I need the housing for the three big joints of a welding robot arm, 900 a year. Datum: joint axis z, output face z = 0, side port along +x.

The reducer and motor flange, 110 mm across, fill z = 34 to 61. Twelve M4x35 screws on a 102 mm circle, first at 15°, hold them, heads at z = 34. The motor behind is 86 mm across. A rotating flange, 114 mm across, reaches z = 21, and its rubber band ends at z = 14.5.

The port's axis is at z = 87. At x = 74 it meets a link 118 mm across with a 106 mm socket, 15 deep, eight radial M4 screws 9.4 mm from that face (first at 22.5°) and a 3 mm dowel at radius 49.5, toward the output. A cable coil there needs 80 mm.

A 100 mm circuit board, top at z = 142, must be reachable from behind under a separate 120 mm cover. Peak load is 217 N m, about the axis or at the port.

A barrel crossed by a wide port, 900 times a year, suits a gravity die with cores. A356 casts well at the 3.5 mm wall used behind the bulkhead and in the port. At 217 N m that port wall sees only about 6 MPa, so casting sets the thickness.

The front is bored 110 mm for the reducer, leaving 5 mm of wall. It opens to 115 mm round the rotating flange for 0.5 mm of air. The screws end in a 10 mm bulkhead with 8 mm of thread, and its 92 mm bore lets the motor through.

The port is 116 mm across and so reaches up to z = 145, above the board. A level rim over it would bury the board. The rim therefore slants by 23°, from z = 152 at the port to 102 opposite, where fingers reach in.

The spigot is 14.5 mm long with 0.06 mm of play, because the dowel does the clocking. A 6 mm fillet joins port and barrel.

The model, in CadQuery:

```python
"""Large housing."""

import cadquery as cq

LEAD_IN = 0.5
SPIGOT_PLAY = 0.06
DRAW = 0.1  # a coupling's countersinks lie this much further from its face than the threads, so that the heads pull the faces tight
SEAM_SLANT = 23
COUPLING_SCREWS = 8
REDUCER_SCREWS = 12
COUPLING_START = 22.5
DOWEL_D = 3
DOWEL_DEPTH = 4.5


class Joint:
    """A joint module. z runs from the output face to the cap; the side port points along +x."""

    def __init__(self):
        self.r = self.d / 2
        self.spigot_h = self.ring_h + self.band_h
        self.coupling_z = self.ring_h + self.band_h / 2 - DRAW
        self.dowel_r = (self.spigot_d + self.spigot_bore) / 4
        self.nose_z = self.spigot_h + 0.5
        self.output_z = self.nose_z + self.floor
        self.race_z = self.output_z + self.output_h
        self.shield_z = self.race_z + self.race_h
        self.carrier_z = self.shield_z + self.flange
        self.seat_z = self.carrier_z + self.flange
        self.bulkhead_top = self.seat_z + self.bulkhead_h
        self.port = cq.Plane((self.port_x, 0, self.port_z), (0, 0, -1), (1, 0, 0))


class Large(Joint):
    d, length, port_z, port_x, port_d, blend, seam_z = 120, 160, 87, 74, 116, 6, 127
    ring_h, band_h, band_seat = 4.5, 10, 114
    wall, spigot_d, spigot_bore, floor, bulkhead_h, bulkhead_bore = 3.5, 106, 92, 6, 10, 92
    m = 4  # screws
    reducer_d, reducer_pcd, race_h, output_h = 110, 102, 21, 13
    flange = 3


LARGE = Large()


def housing_skin(j):
    barrel = (
        cq.Workplane("XY", origin=(0, 0, j.nose_z))
        .circle(j.r)
        .extrude(j.length - j.nose_z)
        .rotate((0, 0, 0), (0, 0, 1), 180)
    )
    port = cq.Workplane(j.port).workplane(offset=-j.port_x).circle(j.port_d / 2).extrude(j.port_x)
    return barrel.union(port).edges("%BSPLINE").fillet(j.blend)


def housing_room(j):
    """The cored room behind the bulkhead and in the side port"""
    inside, neck = j.r - j.wall, j.port_d / 2 - j.wall
    # radius along x and the port's axis along y
    section = cq.Plane((j.port_x, 0, j.port_z), (0, 0, -1), (0, -1, 0))
    port = (
        cq.Workplane(section)
        .polyline([
            (0, -j.port_x),
            (neck, -j.port_x),
            (neck, -j.wall - 3),
            (j.spigot_bore / 2, -j.wall),
            (j.spigot_bore / 2, 30),
            (0, 30),
        ])
        .close()
        .revolve(360, (0, 0), (0, 1))
        .edges("%CIRCLE").edges(">>X[1]").fillet(3)
    )
    bulkhead = (
        cq.Workplane("XY")
        .circle(j.r)
        .extrude(j.bulkhead_top + 2.5)
        .rotate((0, 0, 0), (0, 0, 1), 180)
    )
    barrel = (
        cq.Workplane("XZ")
        .polyline([
            (0, 0),
            (j.bulkhead_bore / 2, 0),
            (j.bulkhead_bore / 2, j.bulkhead_top - 0.5),
            (inside, j.bulkhead_top + 0.5),
            (inside, j.length + 25),
            (0, j.length + 25),
        ])
        .close()
        .revolve(360, (0, 0), (0, 1))
        .edges("%CIRCLE").edges(">>Z[2]").fillet(1.5)
        .rotate((0, 0, 0), (0, 0, 1), 180)
    )
    return port.cut(bulkhead).union(barrel)


j = LARGE

nose, bore = j.band_seat / 2 + 0.5, j.reducer_d / 2

spigot = (
    cq.Workplane(j.port)
    .circle((j.spigot_d - SPIGOT_PLAY) / 2)
    .extrude(j.spigot_h)
    .faces(">X").edges().chamfer(LEAD_IN)
)

# everything beyond the slanted seam
beyond_seam = (
    cq.Workplane("XY", origin=(0, 0, j.seam_z))
    .transformed(rotate=(0, -SEAM_SLANT, 0))
    .rect(400, 400)
    .extrude(200)
)

reducer_seat = (
    cq.Workplane("XZ")
    .polyline([
        (0, 0),
        (nose, 0),
        (nose, j.output_z + 0.5),
        (bore + LEAD_IN, j.output_z + 0.5),
        (bore, j.output_z + 0.5 + LEAD_IN),
        (bore, j.seat_z),
        (0, j.seat_z),
    ])
    .close()
    .revolve(360, (0, 0), (0, 1))
)

reducer_screws = (
    cq.Workplane("XY", origin=(0, 0, j.seat_z))
    .polarArray(j.reducer_pcd / 2, 180 / REDUCER_SCREWS, 360, REDUCER_SCREWS)
    .circle(j.m / 2)
    .extrude(j.bulkhead_h + 2)
)

coupling_screw = cq.Solid.makeCylinder(j.m / 2, 10, cq.Vector(0, 0, 0), cq.Vector(-1, 0, 0))
coupling_screws = (
    cq.Workplane(j.port)
    .workplane(offset=j.coupling_z)
    .polarArray(j.spigot_d / 2, COUPLING_START, 360, COUPLING_SCREWS)
    .eachpoint(lambda place: coupling_screw.moved(place), useLocalCoordinates=True)
)

dowel = (
    cq.Workplane(j.port)
    .workplane(offset=j.spigot_h)
    .center(j.dowel_r, 0)
    .circle(DOWEL_D / 2)
    .extrude(-(DOWEL_DEPTH + 1))
)

result = (
    housing_skin(j)
    .union(spigot)
    .cut(housing_room(j))
    .cut(beyond_seam)
    .cut(reducer_seat)
    .cut(reducer_screws)
    .cut(coupling_screws)
    .cut(dowel)
)
```
